This piece is the lower half of a robot vacuum's fan, and also the roof over its dust drawer. Datum: the fan's axis at the height of the base's posts; +y is forward.

- Base posts at (±33.6, 32) and (±33.6, -68), tops at z = 0. The drawer's channel between them is 59.4 mm wide. The base's round wall has 112.6 mm inner radius about (0, 24).
- The drawer's lid slides in from the rear with its top at z = -2. A foam ring, 45 mm outside and 35 inside, seals it round the inlet.
- Impeller: 50 mm across, from z = 2.8 to 12.2, with a 26 mm eye below. It turns clockwise seen from above.
- A cover closes the fan at z = 13.2, with holes at (-23.5, 28.5), (40.5, 2) and (-30, -59). Air leaves upward through it behind y = -69, 53 mm wide.
- Tapping screws, 2.6 x 8 mm, hold this piece on the base's posts and the cover on this piece.
- Three pairs of 1.1 mm wires cross at y = 43.
- No finger may reach the impeller from below.
- 100,000 a year.

Deck, scroll and duct are one ABS moulding, parted at the deck's underside. The deck is 1.8 mm thick and rests on the four posts.

The scroll is a circle of 34 mm radius, set 3.6 mm off the impeller's axis. The gap round the impeller so runs from about 5 to 12.5 mm. It opens into a duct 53 mm wide that leads to the rear. Its walls draft 0.6 degrees and rise to the cover, with three screw posts beside them.

The inlet matches the 26 mm eye. Two rings on four 1.5 mm bars guard it; they are 1.2 mm wide, of 5 and 15.5 mm bore, and leave radial gaps of 4 mm. A single ring of 9 mm bore, with gaps of 7.3 mm, keeps out an adult's finger, but not a child's. Test fingers for children are 8.6 and 5.6 mm thick: both pass a 9 mm bore, the thinner one also 7.3 mm gaps, and the impeller turns 1 mm above. Such openings are up to 3.4 mm too wide. The two rings stop both test fingers: even in the 5 mm bore, the thinner one's round tip sinks only 2.8 - √(2.8² - 2.5²) = 1.5 mm, and the impeller turns 2.8 mm above the guard's underside. A small child's finger is still to be tested on it.

Under the deck, runners reach down to 0.4 mm above the lid and guide it under the foam. Their rear ends are sloped as a lead-in. The outer pair also centres the deck in the channel. On top, two combs pinch each pair of wires in a 2.1 mm slot.

The part in FreeCAD (millimetres):

```python
"""Fan housing.

Drawn from the robot's middle at floor level: the brief's datum lies at (0, -24, 26.8) here.
"""

import FreeCAD as App
import Part
from FreeCAD import Vector
import math

BODY_R = 115
INNER_WALL = 1.8
THIN_WALL = 1.5
RIB = 1.2
RIB_DRAFT = 0.6
LIP_IN = 112.6
HATCH_W = 59
HATCH_Z = 25.2
PILOT_D = 2.1
CLEAR_D = 2.9
POST_D = 5.6
PLAY = 0.4
BIN_NOSE = 18
LID_Z = HATCH_Z - PLAY
LEAD_L = 4
SEAL_D = 45
FAN_Y = -24
INLET_D = 26
GUARD_D, GUARD_RING_D = 5, 15.5  # bores of the guard's two rings; the thinnest test finger is 5.6 thick
DECK_Z, VOLUTE_TOP = LID_Z + 2, 40
DECK_TOP = DECK_Z + INNER_WALL
VOLUTE_AT = (3, FAN_Y + 2)
VOLUTE_R = 34
DUCT_HALF = 26.5
DUCT_Y = -82
DUCT_R = 109.8
DECK_NOSE = 24.2
DECK_SCREWS = [(s * 33.6, y) for y in (8, -92) for s in (1, -1)]
COVER_SCREWS = [(-23.5, 4.5), (40.5, -22), (-30, -83)]
WIRE_D = 1.1
TROUGH_Y = 18.7
LANE = 3.2
PINCH = 0.1


def polar(r, angle, about=(0, 0)):
    return about[0] + r * math.cos(math.radians(angle)), about[1] + r * math.sin(math.radians(angle))


def lean(height, draft=RIB_DRAFT):
    """How far a drafted face moves over a height."""
    return height * math.tan(math.radians(draft))


def plan(x0, x1, y0, y1, z):
    return Part.makePolygon([Vector(x, y, z) for x, y in ((x0, y0), (x1, y0), (x1, y1), (x0, y1), (x0, y0))])


def peg(spots, z0, z1, d, draft=RIB_DRAFT):
    """Round pins or holes, d across at z0, that narrow toward z1."""
    ends = (d / 2, d / 2 - lean(abs(z1 - z0), draft))
    low, high = ends if z1 > z0 else ends[::-1]
    return [Part.makeCone(low, high, abs(z1 - z0), Vector(x, y, min(z0, z1))) for x, y in spots]


def pilot(spots, z0, z1, lead=0.3):
    """Holes for tapping screws, that open downward from z0 with a lead-in."""
    return peg(spots, z0, z1, PILOT_D) + peg(spots, z0, z0 - lead - 0.1, PILOT_D + 2 * lead, 45)


def post(spots, foot, top):
    return peg(spots, foot, top, POST_D + 2 * lean(top - foot))


def volute(z, grow=0):
    """The air's room: a scroll round the impeller, and the duct to the rear."""
    x, y = VOLUTE_AT
    side = DUCT_HALF + grow

    # right wall, from the scroll to the duct
    sx, sy = polar(VOLUTE_R, -10, VOLUTE_AT)
    steep = math.degrees(math.atan2(sy - DUCT_Y, sx - DUCT_HALF))
    leave = 2 * (steep - 90) + 10
    kx, ky = polar(VOLUTE_R + grow, leave, VOLUTE_AT)
    neck = (side, ky - (kx - side) * math.tan(math.radians(steep)))

    # rear corners
    corner_r = 1.5
    cx = DUCT_HALF - corner_r
    cy = -math.sqrt((DUCT_R - corner_r) ** 2 - cx ** 2)
    rear = math.degrees(math.atan2(cy, cx))

    # ramp on the left, from the duct to the scroll's tongue
    ramp = math.degrees(math.atan2(y - VOLUTE_R + 7 - DUCT_Y, x + DUCT_HALF))
    inset = min(grow, 0)
    bend = (-DUCT_HALF - inset, DUCT_Y + inset * math.tan(math.radians((90 - ramp) / 2)))
    tongue_r = 2.5
    a = math.radians(ramp)
    away = (y - DUCT_Y) * math.cos(a) - (x + DUCT_HALF) * math.sin(a)
    heel = ramp - 180 + math.degrees(math.asin((away - tongue_r) / (VOLUTE_R + tongue_r)))
    tongue = polar(VOLUTE_R + tongue_r, heel, VOLUTE_AT)

    # centre, radius, first and last angle of each turn; straight walls join them
    turns = [
        (neck, 0, 0, 0),
        ((cx, cy), corner_r + grow, 0, rear),
        ((0, 0), DUCT_R + grow, rear, -180 - rear),
        ((-cx, cy), corner_r + grow, -180 - rear, -180),
        (bend, max(grow, 0), 180, ramp + 90),
        (tongue, tongue_r - grow, ramp - 90, heel + 180),
        (VOLUTE_AT, VOLUTE_R + grow, heel, leave - 360),
    ]
    edges = []
    last = Vector(kx, ky, z)
    for about, r, a0, a1 in turns:
        start, middle, end = [Vector(*polar(r, angle, about), z) for angle in (a0, (a0 + a1) / 2, a1)]
        if last.distanceToPoint(start) > 1e-6:
            edges.append(Part.LineSegment(last, start).toShape())
        if r > 1e-6:
            edges.append(Part.Arc(start, middle, end).toShape())
        last = end
    return Part.Wire(edges)


# deck
half = HATCH_W / 2 + 1.7
deck = Part.makeBox(2 * half, BODY_R + DECK_NOSE, INNER_WALL, Vector(-half, -BODY_R, DECK_Z))
deck = deck.makeFillet(2, [e for e in deck.Edges
                           if abs(e.CenterOfMass.z - DECK_Z - INNER_WALL / 2) < 0.01 and e.CenterOfMass.y > 0])
deck = deck.fuse(Part.Face(volute(DECK_Z, THIN_WALL + 1)).extrude(Vector(0, 0, INNER_WALL)))
deck = deck.common(Part.makeCylinder(LIP_IN - 0.4, INNER_WALL, Vector(0, 0, DECK_Z)))
deck = deck.multiFuse([Part.makeCylinder(4.2, INNER_WALL, Vector(x, y, DECK_Z))
                       for x, y in DECK_SCREWS + COVER_SCREWS]).removeSplitter()

# volute walls and screw posts
rise = VOLUTE_TOP - DECK_TOP
wall = THIN_WALL + 0.15
walls = Part.makeLoft([volute(DECK_TOP, wall), volute(VOLUTE_TOP, wall - lean(rise))], True, True)
body = deck.multiFuse([walls] + post(COVER_SCREWS, DECK_TOP, VOLUTE_TOP)).removeSplitter()

air = Part.makeLoft([volute(DECK_TOP, -lean(rise)), volute(VOLUTE_TOP)], True, True)
air = air.makeFillet(0.6, [e for e in air.Edges if e.BoundBox.ZMax < DECK_TOP + 0.1])
body = body.cut(air)

for hole in pilot(COVER_SCREWS, VOLUTE_TOP, DECK_TOP):
    body = body.cut(hole)
for x, y in DECK_SCREWS:
    body = body.cut(Part.makeCylinder(CLEAR_D / 2, INNER_WALL, Vector(x, y, DECK_Z)))

# inlet, with a finger guard
hub = Vector(0, FAN_Y, DECK_Z)
inlet = Part.makeCylinder(INLET_D / 2, INNER_WALL, hub)
inlet = inlet.cut(Part.makeCylinder(GUARD_RING_D / 2 + RIB, INNER_WALL, hub))
inlet = inlet.fuse(Part.makeCylinder(GUARD_RING_D / 2, INNER_WALL, hub))
for angle in (45, -45):
    bar = Part.makeBox(INLET_D + 2, THIN_WALL, INNER_WALL, hub - Vector(INLET_D / 2 + 1, THIN_WALL / 2, 0))
    bar.rotate(hub, Vector(0, 0, 1), angle)
    inlet = inlet.cut(bar)
inlet = inlet.cut(Part.makeCylinder(GUARD_D / 2 + RIB, INNER_WALL, hub))
inlet = inlet.fuse(Part.makeCylinder(GUARD_D / 2, INNER_WALL, hub))
body = body.cut(inlet)

ribs = []
for s in (1, -1):  # runners over the drawer's lid, and ribs that centre the deck in the channel
    for x in (SEAL_D / 2 + 1.2, HATCH_W / 2 - RIB):
        profile = [(-107, DECK_Z), (-107 + LEAD_L, HATCH_Z), (BIN_NOSE - 1, HATCH_Z), (BIN_NOSE - 1, DECK_Z), (-107, DECK_Z)]
        face = Part.Face(Part.makePolygon([Vector(s * x, y, z) for y, z in profile]))
        ribs.append(face.extrude(Vector(s * RIB, 0, 0)))
tooth = LANE - 2 * WIRE_D + PINCH
slim = lean(3)
for x in (-22, 22):  # combs grip the leads that cross the deck
    for y in (TROUGH_Y + (k - 1.5) * LANE for k in range(4)):
        foot = plan(x - 2, x + 2, y - tooth / 2, y + tooth / 2, DECK_TOP)
        tip = plan(x - 2 + slim, x + 2 - slim, y - tooth / 2 + slim, y + tooth / 2 - slim, DECK_TOP + 3)
        ribs.append(Part.makeLoft([foot, tip], True, True))

result = body.multiFuse(ribs).removeSplitter()
Part.show(result)
```
